A battery pack, 30 mm wide and 86 mm long, is strapped down on a smooth plastic deck 69 mm long in a small quadcopter, and must not slide when the craft tilts or bumps a wall. Two nylon bolt heads, 5.7 mm across and 1.65 mm high, stand up from the deck under the pack, 11.5 mm either side of its centre line and 24.5 mm behind the deck's middle, and must not press into the pack's soft sleeve. Whatever goes between pack and deck is needed 200 times a year and has to stay on the deck when the pack is changed.

Grip and clearance come from one piece of rubber. EPDM sheet, 2 mm thick, lifts the pack 0.35 mm clear of the 1.65 mm bolt heads before the strap squeezes it, and keeps the smooth sleeve from sliding on the smooth deck. The sheet is self-adhesive, so the pad stays behind when the pack comes off.

It is as wide as the pack, 30 mm, and 66 mm long, which keeps it just inside the deck's ends. Each bolt head gets a notch 7 mm wide, with about 0.6 mm to spare round the head. The notches are open at the sides.

A laser cuts the outline straight from the sheet, which needs no die. The outer corners are rounded by 1 mm, so that they do not lift and peel.

The part in CadQuery (millimetres):

```python
"""Pack pad. Grips the pack under its strap, and keeps it off the heads of the deck's two nylon bolts"""

import math
import cadquery as cq

DECK_SLOT, DECK_SLOT_AT = 23, 24.5          # the nylon bolts: between their centres, and behind the deck's middle
PACK = (30, 86, 30)
PACK_PAD = (PACK[0], 66, 2)
INLET_BOLTS = [(s * DECK_SLOT / 2, DECK_SLOT_AT) for s in (1, -1)]

slots = (
    cq.Workplane("XY")
    .pushPoints([(math.copysign(PACK_PAD[0] / 2, x), y) for x, y in INLET_BOLTS])
    .slot2D(PACK_PAD[0] - DECK_SLOT + 7, 7)
    .extrude(PACK_PAD[2])
)

pad = (
    cq.Workplane("XY")
    .rect(*PACK_PAD[:2])
    .extrude(PACK_PAD[2])
    .cut(slots)
    .edges("|Z and (<X or >X)")
    .fillet(1)
)

result = pad
```
